One trim per machine, 150 a year, frames the front of an instrument's column and hides the joint between its 2 mm sheet covers and a plastic front panel; it carries no load but is wiped with 70% ethanol. Seen from the front, the covers are 250 mm wide outside, with 50 mm corners under a top at z 561; from the side, their front line runs down at y -16, slopes back to y 99 between z 419 and 319 with radii of 25 and 65 mm, and goes on down to another trim that ends at z 88.6. The covers' edges stand 2.6 mm ahead of this line, and the panel's face is 20 mm ahead of it, with its edge 14.6 mm inside the covers' outer face.

This is a long frame that bends in two directions, painted, in small numbers. Vacuum casting in polyurethane makes it in one piece without a steel tool. The groove draws straight to the rear, even where the column slopes.

One section is swept along the whole line. Its rear has a groove 3 mm deep, 2.8 mm wide at the mouth and 2.4 mm at the bottom, which guides the covers' edges in and leaves 0.4 mm at their ends. The outside stands 2 mm proud of the covers, so small steps between sheets don't show.

From there a broad slope leads forward to a lip 2 mm thick. The lip reaches 2.4 mm over the panel's edge, where the two are bonded. The wall behind the slope follows it at 4 to 5 mm, stiff enough for a thin frame over 470 mm tall.

The ends are cut at z 89, 0.4 mm above the lower trim and tilted 0.7° as draft.

CAD program (CadQuery, mm):

```python
"""Column trim."""

from math import radians, tan
import cadquery as cq

HALF_W = 125
TOP_Z = 561
SHEET = 2
DRAFT = 0.7
TOP_R = 50
COLUMN_Y, BROW_Y = 99, -16  # the covers' front line, below and above the slope; their edges stand GROOVE - PLAY ahead of it
KNEE_Z, BROW_Z = 319, 419  # ends of the slope
KNEE_R = 65
BROW_R = 25
TRIM_W, TRIM_H, TRIM_PROUD, TRIM_BAND, TRIM_FLAT = 17, 22, 2, 4, 4
GROOVE, PLAY = 3, 0.4  # the trim's groove takes the edges of the covers
TRIM_SPLIT_Z = 89  # lower ends of this trim, just above the next one
PANEL_H, PANEL_INSET = TRIM_H - 2, 14.6  # the panel is bonded behind the trim's lip
DOWN = (0, 0, -1)


def rounded_path(start, corners, end):
    """A wire from start to end round (x, y, z, radius) corners."""
    points = [cq.Vector(*start), *(cq.Vector(*c[:3]) for c in corners), cq.Vector(*end)]
    edges, last = [], points[0]
    for before, here, after, corner in zip(points, points[1:], points[2:], corners):
        coming, going = (here - before).normalized(), (after - here).normalized()
        reach = corner[3] * tan(coming.getAngle(going) / 2)
        arc_start, arc_end = here - coming * reach, here + going * reach
        edges += [cq.Edge.makeLine(last, arc_start), cq.Edge.makeTangentArc(arc_start, coming, arc_end)]
        last = arc_end
    edges.append(cq.Edge.makeLine(last, points[-1]))
    return cq.Wire.assembleEdges(edges)


COLUMN_PATH = rounded_path(
    (0, BROW_Y, TOP_Z),
    [
        (HALF_W, BROW_Y, TOP_Z, TOP_R),
        (HALF_W, BROW_Y, BROW_Z, BROW_R),
        (HALF_W, COLUMN_Y, KNEE_Z, KNEE_R),
    ],
    (HALF_W, COLUMN_Y, TRIM_SPLIT_Z - 5),  # runs on below the split, to be trimmed there
)
TRIM_SKIN = [(TRIM_W, PANEL_H), (TRIM_W, TRIM_H), (TRIM_W - TRIM_FLAT, TRIM_H), (0.1 - TRIM_PROUD, TRIM_BAND), (-TRIM_PROUD, 0)]
TRIM_SECTION = [*TRIM_SKIN, (-PLAY, 0), (-PLAY / 2, GROOVE), (SHEET + PLAY / 2, GROOVE), (SHEET + PLAY, 0), (4.8, 0), (5, 5),
                (PANEL_INSET - PLAY - 0.1, PANEL_H - 3), (PANEL_INSET - PLAY, PANEL_H)]

# section: x inward, y forward
half = (
    cq.Workplane(cq.Plane(origin=(0, BROW_Y, TOP_Z), xDir=DOWN, normal=(-1, 0, 0)))
    .polyline(TRIM_SECTION)
    .close()
    .sweep(COLUMN_PATH, transition="transformed")
)

below_split = (
    cq.Workplane(cq.Plane(origin=(0, COLUMN_Y, TRIM_SPLIT_Z), xDir=(1, 0, 0), normal=(0, tan(radians(DRAFT)), 1)))
    .rect(4 * HALF_W, 100)
    .extrude(-50)
)

result = half.union(half.mirror("YZ")).cut(below_split)
```
